This is the outer half of a see-through water tank on a toy robot's back, and it should hold at least 50 ml. It is welded to a front half on a flat plane; measure from that plane and from the robot's midline. The front half's rim runs from 188 to 304 mm above the floor, up to 34 mm out on each side, with a wall of 1.6. Half of a 24 mm filler neck enters at the top, and half of a spout, up to 23 mm across, leaves at the lower right, 24° below level, with a 4 mm cable through its end. The middle of that end lies 47.5 mm out and 205 up. A disc that carries two electrodes, 16.7 mm across and 2 mm thick, is glued into a groove 10 mm inside the spout and keeps the water from the cable. Two 2.6 x 12 mm screws pass through the tank, 26.5 mm out and 253 up, into posts on the robot's back, which reach through the front half to 2.1 mm ahead of the plane; round each screw, the front half has a spigot 5.2 mm across and 1 mm high. The shelf leaves 30 mm behind the plane. The child must see the least filling level, at 274 mm. The tank gets dropped when full. We need 100,000 a year.

The child has to see the water and the rim has to weld, so I mould this half in clear blue ABS, the same as its partner. The wall is 1.6 mm. It thins to 1.2 round the screws' wells, to 1.1 at the deepest grooves and to 0.9 under the screws' heads. The rim is plain and flat: the front half carries the ridge that melts into it.

The flanks are 9 mm deep. A raised panel in the middle goes to 15 mm, which brings the room inside to about 60 ml and stiffens the large face.

The screws run in wells that are closed off from the water. Their heads sit 2.1 mm behind the weld plane, so a 12 mm screw is long enough. Sockets of 5.4 mm take the front half's spigots and keep the rims in line during welding. They are 1.2 mm deep, 0.2 more than the spigots are high: at 1 mm, a spigot that comes out a little long would hold the weld open. That leaves 0.9 mm under the screws' heads.

Seven short grooves, 0.4 mm deep, mark the least level without print. The other raised shapes are decoration.

The model, in build123d:

```python
"""Tank rear. X runs to the robot's left from its midline, Y up from the floor and Z forward. The weld plane is Z = -41, and this half lies behind it."""

import cmath
import math
from dataclasses import dataclass
from build123d import *

WALL = 1.6
COVE, ROOT = WALL / 2, WALL / 4  # the radius inside a corner between walls, and at the root of a loaded rib
DRAFT, RIB_DRAFT, TUBE_DRAFT, END_TAPER = 1.0, 0.75, 1.5, 4
SHUT_OFF = 3  # the lean of an opening's edge, where cavity and core shut on each other
PLAY = 0.2  # on the diameter, at moulded pivots
GRIP = 8.1


@dataclass(frozen=True)
class Screw:
    """A pan-head tapping screw and the sizes of its bosses."""
    d: float
    length: float
    head: float
    head_high: float
    pilot: float
    clear: float
    well: float
    boss: float
    spigot: float


BIG = Screw(2.6, 8, 4.9, 2.1, 2.1, 2.9, 5.4, 5.6, 4.4)
SEAT = 2.8  # a screw's head lies this far from the seam, unless its casing has a seat of its own; the tank's is TANK_SEAT
SPIGOT = 1.0  # a boss enters the other half this far
TANK_SEAM, TANK_DEPTHS = -41, {1: 16, -1: 15}
TANK_OUTLINE = [(13, 188, 1), (15.5, 204, 1), (21, 206.5, 2), (28.5, 217, 3), (32, 240, 20), (34, 262, 10), (33, 287, 3), (26, 301, 2), (19, 304, 1)]
TANK_PANEL = [(13, 208, 1), (22, 224, 2), (22, 276, 4), (25, 284, 2), (17, 299, 1)]
TANK_TOP = 304
FILLER_D = 24
SPOUT_END, SPOUT_DROP, SPOUT_D = (-47.5, 205), 24, 21
TANK_SCREW = (26.5, 253)
TANK_HOLLOW, TANK_DUCT = ((-19, 19, 230, 287), 13), ((-11, 11, 170, 240), 5.5)  # outline and depth of two hollows in the front half; this half has none
LEVEL_Z = 273
TANK_LINE = [(-14.5, 254), (-14.5, 226), (-8.5, 214.8), (8.5, 214.8), (14.5, 226), (14.5, 254)]
LEAD_D = 4
TANK_SEAT = 2.1
CARRIER_AT = 10


def corners(points, fill):
    """An outline's corners, the ways of its sides, the angle at each corner and how far its radius reaches along the sides."""
    at, n = [complex(*p[:2]) for p in points], len(points)
    sides = [at[(k + 1) % n] - at[k] for k in range(n)]
    turns = [cmath.phase(sides[k] / sides[k - 1]) for k in range(n)]
    reach = [(p[2] if len(p) > 2 else 0) * math.tan(abs(turn) / 2) for p, turn in zip(points, turns)]
    room = [min(1, fill * abs(sides[k]) / (reach[k] + reach[(k + 1) % n] or 1e-9)) for k in range(n)]
    return at, [s / abs(s) for s in sides], turns, [reach[k] * min(room[k - 1], room[k]) for k in range(n)]


def inset(points, by, least=0.3):
    """The outline moved inward, by one amount or by one for each side; round corners keep the radius least."""
    at, ways, turns, reach = corners(points, 0.92)
    by, hand, out = by if isinstance(by, list) else [by] * len(at), math.copysign(1, sum(turns)), []
    for k, turn in enumerate(turns):
        mean, skew = (by[k - 1] + by[k]) / 2, (by[k - 1] - by[k]) / 2
        slide = skew * hand / math.sin(turn / 2) if abs(turn) > 0.5 else 0
        p = at[k] + ways[k - 1] * cmath.rect(1, turn / 2) * complex(slide, hand * mean / math.cos(turn / 2))
        radius = reach[k] and max(reach[k] / math.tan(abs(turn) / 2) - mean * math.copysign(1, turn * hand), least)
        out.append((p.real, p.imag, radius))
    return out


def outline_edges(points, place):
    """The lines and arcs through the corners, in their order."""
    at, ways, turns, reach = corners(points, 0.99)
    spot, edges = lambda p: place(p.real, p.imag), []
    for k, turn in enumerate(turns):
        start, end, following = at[k] - ways[k - 1] * reach[k], at[k] + ways[k] * reach[k], (k + 1) % len(at)
        if reach[k]:
            middle = (start + end) / 2 - 1j * (end - start) / 2 * math.tan(turn / 4)
            edges.append(Edge.make_three_point_arc(spot(start), spot(middle), spot(end)))
        edges.append(Edge.make_line(spot(end), spot(at[following] - ways[k] * reach[following])))
    return edges


def outline(points, place=lambda x, y: (x, y, 0)):
    return Wire(outline_edges(points, place))


def skinned(sections):
    """A solid through sections along Y that have the same lines and arcs: cubic rails run through them, and each line or arc is a face lofted across its rails."""
    faces = []
    for edges in zip(*sections):
        steps = 1 if edges[0].geom_type == GeomType.LINE else 3
        rails = [Edge.make_spline([edge @ (k / steps) for edge in edges], parameters=list(range(len(edges)))) for k in range(steps + 1)]
        faces += Shell.make_loft([Wire([rail]) for rail in rails]).faces()
    ends = [Face(Wire([face.edges().sort_by(Axis.Y)[k] for face in faces])) for k in (0, -1)]
    return Solid(Shell([*faces, *ends]))


def both(points):
    """A symmetric outline from its half at +x, listed from the bottom up."""
    return [*points, *((-p[0], *p[1:]) for p in reversed(points) if p[0])]


def flipped(points):
    return [(-p[0], *p[1:]) for p in points]


def paired(spots):
    return [*spots, *flipped(spots)]


def rect(x0, x1, y0, y1, r=0):
    return [(x0, y0, r), (x1, y0, r), (x1, y1, r), (x0, y1, r)]


def stroke(a, b, wide):
    """The outline of a round-ended bar from a to b."""
    a, b = complex(*a), complex(*b)
    way = (b - a) / abs(b - a) * wide / 2
    return [(p.real, p.imag, wide / 2) for p in (a - way - 1j * way, b + way - 1j * way, b + way + 1j * way, a - way + 1j * way)]


def band(points, wide=0.7):
    """The outline of a panel line along an open run of corners."""
    return [*points, *inset(points, [*[wide] * (len(points) - 1), 0])[::-1]]


def flattened(solid):
    """A ruled loft with true planes for its flat sides."""
    flat = lambda face: face.geom_type == GeomType.BSPLINE and face.is_planar
    return Solid(Shell([Face(face.outer_wire()) if flat(face) else face for face in solid.faces()])) if any(map(flat, solid.faces())) else solid


def creases(body):
    """The sharp edges that stand out from a solid."""
    normals = {}
    for face in body.faces():
        for edge in face.edges():
            normals.setdefault(edge, []).append(face.normal_at(edge @ 0.5))
    return [edge for edge, ways in normals.items() for a, b in zip(ways, ways[1:]) if a.get_angle(b) > 20 and not body.is_inside(edge @ 0.5 + (a - b).normalized() * 0.05)]


def slab(points, z0, z1, t=0, draft=DRAFT, bevel=0, edge=0, lean=0, true_at=None, least=0.3):
    """An extrusion that narrows toward z1 by its draft, t inside the outline, with a bevel or a round edge at z1."""
    way, true_at = math.copysign(1, z1 - z0), z0 if true_at is None else true_at
    ring = lambda z, more=0: outline(inset(points, t + more + way * (z - true_at) * math.tan(math.radians(draft)), least), lambda x, y: (x, y, z - lean * y))
    if not draft and not bevel:
        solid = Solid.extrude(Face(ring(z0)), (0, 0, z1 - z0))
    else:
        solid = Solid.make_loft([ring(z0), ring(z1 - way * bevel), ring(z1, bevel)] if bevel else [ring(z0), ring(z1)], ruled=True)
        solid = flattened(solid)
    return solid.fillet(edge, solid.faces().sort_by(Axis.Z)[-1 if way > 0 else 0].edges()) if edge else solid


def prism(points, z0, z1, t=0):
    return slab(points, z0, z1, t, 0)


def rod(a, b, d):
    way = Vector(b) - Vector(a)
    return Solid.make_cylinder(d / 2, way.length, Plane(a, z_dir=way))


def post(at, d, z0, z1, draft=DRAFT, lead=0):
    """A boss or a core pin: d across at its tip z0, where it has its lead-in, and wider toward z1."""
    way, r = math.copysign(1, z1 - z0), d / 2
    line = [(0, z0), *([(r - lead, z0), (r, z0 + way * abs(lead))] if lead else [(r, z0)]), (r + abs(z1 - z0) * math.tan(math.radians(draft)), z1), (0, z1)]
    return turned(line).moved(Pos(*at))


def hole(at, d, z0, z1, lead=0):
    """A straight bore with its mouth, and a lead-in, at z0."""
    return post(at, d, z0, z1, 0, -lead)


def turned(line):
    """An outline (radius, Z) revolved about Z."""
    return Solid.revolve(Face(outline(line, lambda r, z: (r, 0, z))), 360, Axis.Z)


def spun(line, t=0, ends=(1, 1), at=(0, 0), angle=0, taper=END_TAPER):
    """A line of (Y, radius) revolved about Y, t inside it, with tapered ends that follow t or open. It is then turned by angle and set at a place."""
    rise = math.copysign(1, line[-1][0] - line[0][0]) * math.tan(math.radians(taper))
    points = [(0, line[0][0] - rise * line[0][1]), *((p[1], p[0], *p[2:]) for p in line), (0, line[-1][0] + rise * line[-1][1])]
    points = [(max(p[0], 0) if 0 < k <= len(line) else 0, *p[1:]) for k, p in enumerate(inset(points, [t * ends[0], *[t] * (len(line) - 1), t * ends[1], 0]))]
    return Solid.revolve(Face(outline(points, lambda r, y: (0, y, -r))), 360, Axis.Y).moved(Pos(*at) * Rot(0, 0, angle))


def between(rows, y):
    """The row at height y, on curves that pass through the given rows and never overshoot them."""
    k = max(0, min(sum(row[0] <= y for row in rows) - 1, len(rows) - 2))
    rates = [[(v - u) / (b[0] - a[0]) for u, v in zip(a, b)] for a, b in zip(rows, rows[1:])]
    slopes = [rates[0], *([2 * p * q / (p + q) if p * q > 0 else 0 for p, q in zip(a, b)] for a, b in zip(rates, rates[1:])), rates[-1]]
    h = rows[k + 1][0] - rows[k][0]
    s = (y - rows[k][0]) / h
    return [(1 + 2 * s) * (1 - s) ** 2 * a + s * (1 - s) ** 2 * h * p + s * s * (3 - 2 * s) * b + s * s * (s - 1) * h * q
            for a, b, p, q in zip(rows[k], rows[k + 1], slopes[k], slopes[k + 1])][1:]


@dataclass(frozen=True)
class Half:
    """One side of a seam. Heights h count from the seam into this half; bodies run a little past the seam and are trimmed when they are shelled."""
    side: int
    seam: float = 0
    lean: float = 0

    def z(self, h, y=0):
        return self.seam - self.lean * y + self.side * h

    def slab(self, points, high, t=0, bevel=0, edge=0, draft=DRAFT, past=2, least=0.3):
        return slab(points, self.z(-past - t), self.z(high - t), t, draft, bevel and max(bevel - 0.6 * t, 0.2), edge and max(edge - t, 0.4), self.lean, self.seam, least)

    def rounded(self, body, radius):
        """A body whose sharp edges in this half are rounded."""
        solid = body.solid()
        return solid.fillet(radius, [edge for edge in creases(solid) for at in [edge @ 0.5] if self.side * (at.Z - self.z(0, at.Y)) > 0])

    def coved(self, body, t, ribs=(), wall=WALL):
        """At t = wall a body is the room inside a shell. It is then rounded, so that the walls meet in a radius and the ribs stand on one."""
        if t != wall:
            return body
        room = self.rounded(body, wall / 2)
        return self.rounded(room.cut(*ribs), ROOT) if ribs else room

    def disc(self, at, d, face, t=0, bevel=1):
        """A round body that ends at Z = face."""
        return post(at, d - 2 * t, face - self.side * t, self.z(-2.2 - t, at[1]), DRAFT, max(bevel - 0.6 * t, 0))

    def loft(self, rows, section, t=0, count=12):
        """A smooth body along Y through the rows, t inside its surface."""
        ys = [rows[0][0] + (rows[-1][0] - rows[0][0]) * k / (count - 1) for k in range(count)]
        cuts, sections = [section(*between(rows, y)) for y in ys], []
        for k, (y, cut) in enumerate(zip(ys, cuts)):
            a, b = max(k - 1, 0), min(k + 1, count - 1)
            middles = [[(complex(*p[:2]) + complex(*q[:2])) / 2 for p, q in zip(c, c[1:])] for c in (cuts[a], cuts[b])]
            slopes = [((m1 - m0) / way).imag / (ys[b] - ys[a]) for m0, m1, way in zip(*middles, corners(cut, 1)[1])]
            feet = [(p[0] + (p[0] - q[0]) / q[1] * (3 + abs(t)), -3 - abs(t)) for p, q in ((cut[0], cut[1]), (cut[-1], cut[-2]))]
            points = inset([feet[0], *cut[1:-1], feet[1]], [*(t * min(math.hypot(1, s), 2.2) for s in slopes), 0])
            sections.append(outline_edges(points, lambda x, h: (x, y, self.z(h, y))))
        return skinned(sections)

    def notch(self, points, high, draft=DRAFT):
        """An opening in the rim, which the core forms."""
        return self.slab(points, high, draft=draft, past=7)

    def window(self, points, high):
        """A deep notch. It is as wide at its end, and its edges lean so that cavity and core shut on a slope."""
        return self.notch(inset(points, high * (math.tan(math.radians(DRAFT)) - math.tan(math.radians(SHUT_OFF)))), high, SHUT_OFF)

    def beyond(self, h=0):
        """All that lies on the far side of the height h."""
        return slab(rect(-300, 300, -300, 600), self.z(h), self.z(-200), draft=0, lean=self.lean)

    def recess(self, at, d, floor, t=0):
        """A round hollow in the outside, with its floor at Z = floor."""
        return post(at, d + 2 * t, floor - self.side * t, floor + self.side * 70)

    def ring_groove(self, at, d, face):
        """It leaves a hub in the middle of a disc that ends at Z = face."""
        return self.recess(at, d, face - self.side * 0.5).cut(post(at, d - 5, face + self.side * 0.1, face - self.side, 15))

    def tube(self, at, d, bore, tip):
        """A boss for a pin, cored out behind the pin's end."""
        floor = tip + self.side * GRIP
        cores = [hole(at, bore, tip, floor, 0.3), post(at, bore - 0.6, floor, floor + self.side * 40, -RIB_DRAFT)] if bore > 3 else [post(at, bore, floor, tip, RIB_DRAFT)]
        return self.boss(at, d, tip, TUBE_DRAFT).cut(*cores)

    def boss(self, at, d, tip, draft=RIB_DRAFT):
        """A round pad that runs from Z = tip into the wall."""
        return post(at, d, tip, tip + self.side * 70, draft)

    def rib(self, points, tip, lead=0):
        """A rib that runs from Z = tip, where it has its lead-in, into the wall, and thickens on the way."""
        return slab(points, tip + self.side * 40, tip, draft=RIB_DRAFT, bevel=lead, true_at=tip)


@dataclass(frozen=True)
class Casing:
    """A moulded half shell: its skin, the openings in its rim, and its screws as (place, screw). Their heads lie in wells of the one half and they bite in the bosses of the other; but the tank has wells in both halves, and its screws bite in the robot's back."""
    half: Half
    skin: object
    openings: object = None
    screws: tuple = ()
    wells: bool = False
    wall: float = WALL
    seat: float = SEAT

    def pits(self, t):
        z = self.half.z
        return [post(at, screw.well + 1.5 * t, z(self.seat - 1.4 * t, at[1]), z(70, at[1]), RIB_DRAFT) for at, screw in self.screws if self.wells]

    def room(self, t):
        """What lies t under the surface, with the openings."""
        room = self.skin(self.half, t)
        room = room.fuse(*self.openings(self.half)) if self.openings else room
        return room.cut(*self.pits(t)) if self.pits(t) else room

    def screw_places(self):
        return [Pos(*at, self.half.z(self.seat, at[1])) * Rot(90 - 90 * self.half.side, 0, 0) for at, _ in self.screws]


def sized(spots, screw=BIG):
    return [(at, screw) for at in spots]


def join(*solids):
    add(list(solids), clean=False)


def cut(*solids):
    add(list(solids), mode=Mode.SUBTRACT, clean=False)


def shell(casing, *inside):
    """The skin less the room inside, which leaves the ribs and bosses. It is trimmed at the seam, but for the spigots that enter sockets under the other half's wells."""
    half, z, room = casing.half, casing.half.z, casing.room(casing.wall)
    biting = [] if casing.wells else casing.screws
    room = room.cut(*inside, *(half.boss(at, screw.boss, z(-SPIGOT - 0.1, at[1])) for at, screw in biting))
    spigots = [post(at, screw.spigot, z(-SPIGOT, at[1]), z(1, at[1]), DRAFT, 0.3) for at, screw in biting]
    body = casing.skin(half, 0)
    join(body)
    cut(room, *casing.pits(0))
    cut(half.beyond().cut(*spigots) if spigots else half.beyond())
    for at, screw in casing.screws:
        if casing.wells:
            cut(hole(at, screw.clear, z(-1, at[1]), z(casing.seat + 1, at[1])), *([hole(at, screw.spigot + PLAY, z(-0.1, at[1]), z(SPIGOT, at[1]), 0.6)] if casing.seat == SEAT else ()))
        else:
            floor = half.side * (height(body, half, at) - z(-SPIGOT, at[1])) - casing.wall
            cut(pilot(at, screw, z(-SPIGOT, at[1]), half.side * min(floor, 11 * screw.pilot)))


def pilot(at, screw, mouth, deep):
    """The cored hole in which a screw cuts its thread; it runs deep from its mouth, along Z or against it."""
    r, way = screw.pilot / 2, math.copysign(1, deep)
    return turned([(0, mouth - way), (r + 0.2, mouth - way), (r + 0.2, mouth), (r, mouth + 0.3 * way), (r - abs(deep) * math.tan(math.radians(RIB_DRAFT)), mouth + deep), (0, mouth + deep)]).moved(Pos(*at))


def height(solid, half, at):
    """Z of a body's outer surface over a place."""
    return max((p.Z for p, _ in solid.find_intersection_points(Axis((*at, 0), (0, 0, 1)))), key=lambda z: half.side * z)


TANK_FRONT, TANK_REAR = Half(1, TANK_SEAM), Half(-1, TANK_SEAM)


def spout(line, t=0):
    """A round body on the spout's axis; Y counts inward from the spout's end."""
    return spun(line, t, at=SPOUT_END, angle=SPOUT_DROP - 90).moved(Pos(0, 0, TANK_SEAM))


def tank_skin(half, t):
    r, deep = SPOUT_D / 2, TANK_DEPTHS[half.side]
    block = lambda points, high, **more: half.slab(both(points), high, t, least=1 if t == WALL else 0.3, **more)
    lumps = [spout([(0, r - 1), (2, r + 1), (8, r + 1), (8.5, r - 1), (32, r - 1)], t), spun([(290, 14.5), (TANK_TOP + 0.4, 15)], t).moved(Pos(0, 0, TANK_SEAM))]
    lumps = [lump - half.beyond(-1.2 - t) for lump in lumps]
    if half is TANK_FRONT:
        floors = [(size, half.z(deep - sunken - t)) for size, sunken in (TANK_HOLLOW, TANK_DUCT)]
        hollow, duct = (slab(rect(*size, 3), half.z(30), floor, -t, edge=COVE + t, true_at=floor) for size, floor in floors)
        return half.coved(block(TANK_OUTLINE, deep, bevel=2).cut(hollow), t).fuse(*lumps).cut(duct)
    return half.coved(block(TANK_OUTLINE, deep - 6, bevel=3), t).fuse(*lumps).fuse(half.coved(block(TANK_PANEL, deep, bevel=4.5, past=1.5), t))


def tank_openings(half):
    return [rod((0, TANK_TOP - 3, TANK_SEAM), (0, TANK_TOP + 3, TANK_SEAM), FILLER_D + 0.1), spout([(-3, LEAD_D / 2), (4, LEAD_D / 2)]), spout([(CARRIER_AT, SPOUT_D / 2 - 2.1), (CARRIER_AT + 2, SPOUT_D / 2 - 2.1)])]


TANK_HALVES = [Casing(half, tank_skin, tank_openings, sized(paired([TANK_SCREW])), True, seat=TANK_SEAT) for half in (TANK_FRONT, TANK_REAR)]


def spout_ribs(half):
    r = SPOUT_D / 2
    join(*(spout([(y, r - 0.3), (y + 0.6, r), (y + 1.2, r - 0.3)]).cut(spout([(0, r - 1.7), (30, r - 1.7)]), half.beyond()) for y in (9.6, 12, 14.4)))


face, flank = TANK_REAR.z(TANK_DEPTHS[-1]), TANK_REAR.z(TANK_DEPTHS[-1] - 6)
ornaments = [(both([(3, 217, 2), (5.5, 224), (5.5, 252), (8, 258), (15, 258), (15, 262), (9, 264), (0, 272)]), 1.2), (both([(6, 276), (13, 276), (17, 284), (12, 292)]), 0.9)]
with BuildPart() as part:
    shell(TANK_HALVES[1])
    spout_ribs(TANK_REAR)
    cut(*(hole(at, 5.2 + PLAY, TANK_SEAM + 0.01, TANK_SEAM - 1.2, 0.2) for at in paired([TANK_SCREW])))  # deeper than the spigots are high, so that the rims can close
    join(*(slab(points, face + 0.5, face - high, draft=8) for points, high in ornaments))
    join(post((0, 261), 7, face - 2.2, face - 0.5, 10), slab(stroke((0, 226), (0, 249), 3.4), face - 0.5, face - 2, draft=8))
    join(*(slab(side([(4, 191.8), (9.3, 191.8), (11, 203), (2, 203)]), flank + 0.5, flank - 1.2, draft=8) for side in (list, flipped)))
    cut(*(prism(side(stroke((25, y), (29, y - 2), 2.2)), flank + 0.5, flank - 3) for y in (264, 269, 274) for side in (list, flipped)))
    cut(*(prism(rect(x - 1.3, x + 1.3, LEVEL_Z + 0.6, LEVEL_Z + 1.4), face + 0.4, face - 1) for x in (-15, -10, -5, 0, 5, 10, 15)))  # the dashed line of the least level
    cut(slab(band(TANK_LINE), face + 0.4, face - 1, draft=-DRAFT))

result = part.part
```
